Six signal and supply lines, 5 V and 0.1 A, leave a servo motor's encoder through this socket. Frame: z = 0 on the cap's flat seat, z outward, x across, y along the motor.

- Seat: 35.6 mm wide, from y = −8.5 to +7.9; window 10.2 mm in diameter at the centre.
- Two 2.2 mm tapping screws into the cap at x = ±14.
- Seal to the seat: O-ring 10 × 1.
- Six pins, 1.2 mm thick with a 1.9 mm collar, set from outside and sealed with epoxy. They reach 4.6 mm outward from the collar's back and 6 mm inward.
- The cable's plug is held by two M2 screws in brass inserts, 3 mm across and 4 mm long. It must fit one way only.
- Furthest reach: z = 15.
- IP65 with the plug on.
- 30,000 a year.

Pins, inserts and seal all want exact plastic, so I mould it in PBT-GF30 V0, which is stiff, insulating and flame-retardant. All features draw along z, so two mould halves do, parted at the seat.

A base 35 × 15 × 2 mm takes the tapping screws. A 10 mm nose enters the window and carries the O-ring, in a groove 0.72 mm deep that squeezes it by 28 %.

The six pins stand on a 2.8 mm radius, which leaves 0.9 mm between collars and fits them inside the nose. Their tips end at z = 6.6, well below the shroud's edge at 11, so fingers and a skewed plug don't bend them.

The mouth is 11.6 × 10 mm with two corners cut by 1.5 mm on one side, which keys the plug. Ears up to z = 10.3 hold the inserts at x = ±9, with 1.7 mm of wall to the mouth and at least 1 mm outside. Their holes are 2.7 mm, so that the knurls melt 0.15 mm into the plastic all round; in holes of the knurl's full 3 mm the inserts would sit loose. The shroud's edge stands 0.7 mm above the ears and would catch the inserts on one side, so it is hollowed there to 3.2 mm across. That lets them start square on the ears, and leaves the edge 1.6 mm thick.

The model, in FreeCAD:

```python
"""Feedback socket."""

import math
import FreeCAD as App
import Part
from FreeCAD import Vector

LEAD_IN = 0.3
DRAFT = 1
CLEAR = {2: 2.4, 2.5: 2.9, 3: 3.4}
SOCKET_H, SOCKET_FLOOR = 15, 2
NOSE_D = 10
NOSE_L = 1.5
RING_GROOVE_D = 12.8
RING_GROOVE_DEPTH = 0.72
PIN_HOLE = 1.3
INSERT_HOLE, INSERT_ROOM = 2.7, 3.2  # the knurls are 3: they melt into the hole, and pass freely through the room above it
FEEDBACK_W = 35
FEEDBACK_SHROUD, FEEDBACK_TOP, FEEDBACK_EAR, FEEDBACK_EAR_TOP = (16.4, 14), 11, (23.4, 5.4), 10.3
FEEDBACK_MOUTH, FEEDBACK_PIN_R, FEEDBACK_INSERT_X, FEEDBACK_FIX = (11.6, 10), 2.8, 9, 14


def polar(radius, angle):
    return radius * math.cos(math.radians(angle)), radius * math.sin(math.radians(angle))


FEEDBACK_PINS = [polar(FEEDBACK_PIN_R, 60 * k + 15) for k in range(6)]


def rectangle(width, height):
    x, y = width / 2, height / 2
    return [(-x, -y), (x, -y), (x, y), (-x, y)]


def rounded_wire(points, radius, inset, z):
    """A convex outline with rounded corners, moved inwards by inset, at height z."""
    corners = [Vector(x, y, z) for x, y in points]
    arcs = []
    for i, corner in enumerate(corners):
        back = (corners[i - 1] - corner).normalize()
        ahead = (corners[(i + 1) % len(corners)] - corner).normalize()
        inwards = (back + ahead).normalize()
        half = back.getAngle(ahead) / 2
        centre = corner + inwards * (radius / math.sin(half))
        reach = radius / math.tan(half)
        scale = (radius - inset) / radius
        start = centre + (corner + back * reach - centre) * scale
        end = centre + (corner + ahead * reach - centre) * scale
        arcs.append((start, centre - inwards * (radius - inset), end))
    edges = []
    for i, (start, middle, end) in enumerate(arcs):
        edges.append(Part.Arc(start, middle, end).toShape())
        edges.append(Part.LineSegment(end, arcs[(i + 1) % len(arcs)][0]).toShape())
    return Part.Wire(edges)


def drafted(points, radius, z, height):
    """A prism from z, up or down, that narrows by the draft."""
    inset = abs(height) * math.tan(math.radians(DRAFT))
    return Part.makeLoft([rounded_wire(points, radius, 0, z),
                          rounded_wire(points, radius, inset, z + height)], True, True)


def socket_back(blank, pins, nose=NOSE_L):
    """Adds the nose into the motor, the O-ring's groove round it, and the pins' holes."""
    groove = Part.makeCylinder(RING_GROOVE_D / 2, RING_GROOVE_DEPTH).cut(
        Part.makeCylinder(NOSE_D / 2, RING_GROOVE_DEPTH))
    socket = blank.cut(groove)
    tip = Part.makeCone(NOSE_D / 2 - LEAD_IN, NOSE_D / 2, LEAD_IN, Vector(0, 0, -nose))
    stem = Part.makeCylinder(NOSE_D / 2, nose - LEAD_IN, Vector(0, 0, LEAD_IN - nose))
    socket = socket.fuse(stem.fuse(tip)).removeSplitter()
    holes = [Part.makeCylinder(PIN_HOLE / 2, nose + SOCKET_FLOOR, Vector(x, y, -nose)) for x, y in pins]
    return socket.cut(holes).removeSplitter()


socket = drafted(rectangle(FEEDBACK_W, SOCKET_H), 3, 0, SOCKET_FLOOR)
for size, top in ((FEEDBACK_SHROUD, FEEDBACK_TOP), (FEEDBACK_EAR, FEEDBACK_EAR_TOP)):
    socket = socket.fuse(drafted(rectangle(*size), 1.2, SOCKET_FLOOR, top - SOCKET_FLOOR)).removeSplitter()

x, y = FEEDBACK_MOUTH[0] / 2, FEEDBACK_MOUTH[1] / 2
mouth = [(-x, -y), (x, -y), (x, y - 1.5), (x - 1.5, y), (1.5 - x, y), (-x, y - 1.5)]  # key
socket = socket.cut(drafted(mouth, 0.6, FEEDBACK_TOP, SOCKET_FLOOR - FEEDBACK_TOP))

for side in (-1, 1):
    socket = socket.cut(Part.makeCylinder(CLEAR[2] / 2, SOCKET_FLOOR, Vector(side * FEEDBACK_FIX, 0, 0)))
    socket = socket.cut(Part.makeCylinder(INSERT_HOLE / 2, FEEDBACK_TOP,
                                          Vector(side * FEEDBACK_INSERT_X, 0, SOCKET_FLOOR)))
    socket = socket.cut(Part.makeCylinder(INSERT_ROOM / 2, FEEDBACK_TOP,
                                          Vector(side * FEEDBACK_INSERT_X, 0, FEEDBACK_EAR_TOP)))  # lets the inserts past the shroud's edge

result = socket_back(socket, FEEDBACK_PINS)
Part.show(result)
```
